This is the pivot of a folding drone blade, two per propeller and 10,000 a year, and the spinning blade pulls sideways on it with up to 1.85 kN. Measured up from the hub's underside, a 7 mm hole runs through 2.9 mm of aluminium, the blade's brass bush (7.03 mm bore, 6.7 mm long) is centred at 6.75 mm, and a cap lies at 11.2 mm with a 7 mm seat sunk 2 mm into it and an M4 x 10 screw coming down through it. As the hub rocks, only 3.3 mm stays free beneath it, the cap has to be drawn firmly onto the hub without pinching the blade, and it is used in rain.

Held only by the hub, the pivot would bend over a 3.85 mm lever: 7.1 N m, about 240 MPa, near the yield of 303 stainless. So it runs on up into the cap's seat and is held at both ends, which leaves 1,850 × 3.85 × 4.45 / 8.3 = 3.8 N m, about 130 MPa.

An M4 nut underneath, 3.2 mm high, would leave only 0.1 mm. I tap the sleeve itself M4, right through, and give it a flange 9.5 mm across and only 1 mm thick, which stops the screw from pulling it up through the hub.

The lowest 2.6 mm is 7.04 mm across, a press fit. Above a short taper it is 6.97 mm, smooth for the blade's bush, with no thread in the bearing surface. The top stops 0.05 mm short of the seat's floor, so the screw first draws the cap onto the hub and then seats on the sleeve, and the blade stays free.

Turning and tapping take one chucking, facing the flange a second.

CAD program (build123d, mm):

```python
"""Hinge sleeve. Pressed into the yoke from below and tapped M4: it carries the blade in double shear."""

from build123d import *

YOKE_Z = 61.8
YOKE_TOP = 73
YOKE_BOSS_Z = 64.7
SLEEVE_D = 7
SLEEVE_PRESS = 0.04
SLEEVE_FLANGE = (9.5, 1)
CAP_SEAT = 2


def hinge_sleeve_profile():
    """From the top of its flange. It is 0.05 short of the floor of its seat, so that the screw draws the cap onto the yoke and then seats on the sleeve."""
    (flange, thick), seat, r, c = SLEEVE_FLANGE, (SLEEVE_D + SLEEVE_PRESS) / 2, SLEEVE_D / 2 - 0.015, 0.3
    boss, top = YOKE_BOSS_Z - YOKE_Z, YOKE_TOP + CAP_SEAT - YOKE_Z - 0.05
    return [(4 / 2, top), (r - c, top), (r, top - c), (r, boss), (seat, boss - c), (seat, 0), (flange / 2, 0), (flange / 2, c - thick), (flange / 2 - c, -thick), (4 / 2, -thick)]


profile = hinge_sleeve_profile()

with BuildPart() as piece:
    with BuildSketch(Plane.XZ):
        Polygon(*profile, align=None)
    revolve(axis=Axis.Z)

result = piece.part
```
